Each of a multirotor's six arms starts with a short straight member, which carries the rest of the arm from the body. Distances run outward from the aircraft's centre.

- Two clamps in the body, 8 mm thick and centred at 85 and 115 mm, grip a 30 mm round.
- A hinge socket, 30.1 mm in bore, runs from 210 mm to its seat at 240 mm.
- M3 screw tips set length and roll: one from above at 85 mm, two from the sides at 222 mm.
- The rotor, at 700 mm, lifts with up to 90 N.
- Two power leads and a signal lead pass inside, with a plug 15.6 × 7.8 mm already fitted.
- Inside the body, the plugs and the bends of their leads need the room up to 75 mm.
- Outdoors, in spray. Mass counts.
- 1,200 a year.

The greatest moment is where the member leaves the outer clamp, at 119 mm: 90 N × 581 mm = 52 N m. A round tube suits the clamps, the socket and the cables at once. In 6061-T6, 30 mm outside with a 1.2 mm wall, its section modulus is 752 mm³, so the stress is 70 MPa, under a third of yield. The 27.6 mm bore passes the plug easily.

It is stock tube, sawn to 162 mm to run from 78 to 240 mm, then drilled and anodised.

The screw tips enter 3.1 mm holes. The upper one is in one wall only, at the inner clamp, where the bending has almost died out. The outer pair is in the sides, on the neutral axis for lift. No screw crosses the bore, which stays free for the leads.

The model, in CadQuery:

```python
"""Root tube, along z from its inner end, which lies 78 mm out from the aircraft's centre; +y is up."""

import cadquery as cq

ROOT_CLAMP_RADII = (85, 115)
TUBE_D, TUBE_WALL = 30, 1.2
ROOT_START = 78
HINGE_R = 260
INNER_SEAT = -20
INNER_SCREW = -38
TIP_HOLE = 3.1  # short M3 screws set each tube's length and roll by their tips, and leave its bore to the cables

ROOT_L = HINGE_R + INNER_SEAT - ROOT_START

tube = cq.Workplane("XY").circle(TUBE_D / 2).circle(TUBE_D / 2 - TUBE_WALL).extrude(ROOT_L)

clamp_hole = (
    cq.Workplane("XZ", origin=(0, TUBE_D / 2, ROOT_CLAMP_RADII[0] - ROOT_START))
    .circle(TIP_HOLE / 2)
    .extrude(4)
)
hinge_hole = (
    cq.Workplane("YZ", origin=(-TUBE_D / 2, 0, HINGE_R + INNER_SCREW - ROOT_START))
    .circle(TIP_HOLE / 2)
    .extrude(TUBE_D)
)

result = tube.cut(clamp_hole).cut(hinge_hole)
```
